Each lift propeller of a drone is clamped to its motor by four M3 screws on a 20 mm circle, with heads 5.5 mm across. The propeller's hub is carbon fibre, 36 mm in diameter and 10 thick with an 8.1 mm bore, and the heads must not dig into it; the part wanted lies between heads and hub and turns with them. The motor drives with up to 3.5 N m, and the screws, 18 mm long, need about 5 mm of thread in the motor. It works outdoors, and 240 are needed a year.

Torque puts 3.5 / 0.010 / 4 = 88 N on each screw, and friction under a firm clamp should carry it. At a clamp of 1,500 N a bare head would press on the carbon with 1,500 / 14.7 mm² = 102 MPa, so one stiff disc spreads the load over the hub.

I make it 3 mm thick in 6061. With the 10 mm hub that leaves 5 mm of an 18 mm screw for the motor's thread. A diameter of 30 mm leaves 2.2 mm outside the screw heads and stays 3 mm inside the hub's rim.

Flat, with round holes only, it is laser-cut from sheet, deburred and anodised. The four holes are 3.4 mm, and an 8 mm bore in the middle continues the hub's.

The part in FreeCAD (millimetres):

```python
"""Rotor plate."""

import math
import FreeCAD as App
import Part
from FreeCAD import Vector

CLEAR = {2.2: 2.5, 2.9: 3.2, 3: 3.4, 4: 4.5, 5: 5.5, 6: 6.6}  # clearance holes
PROP_PCD = 20
PROP_PLATE = (30, 3)


def sin(a):
    return math.sin(math.radians(a))


def cos(a):
    return math.cos(math.radians(a))


def ring(d, start=45):
    return [(d / 2 * cos(start + 90 * k), d / 2 * sin(start + 90 * k)) for k in range(4)]


size = PROP_PLATE
pcd = PROP_PCD
d = 3
bore = 8

plate = Part.makeCylinder(size[0] / 2, size[1])
holes = [Part.makeCylinder(bore / 2, size[1])]
for x, y in ring(pcd):
    holes.append(Part.makeCylinder(CLEAR[d] / 2, size[1], Vector(x, y, 0)))
plate = plate.cut(holes)

result = plate
Part.show(result)
```
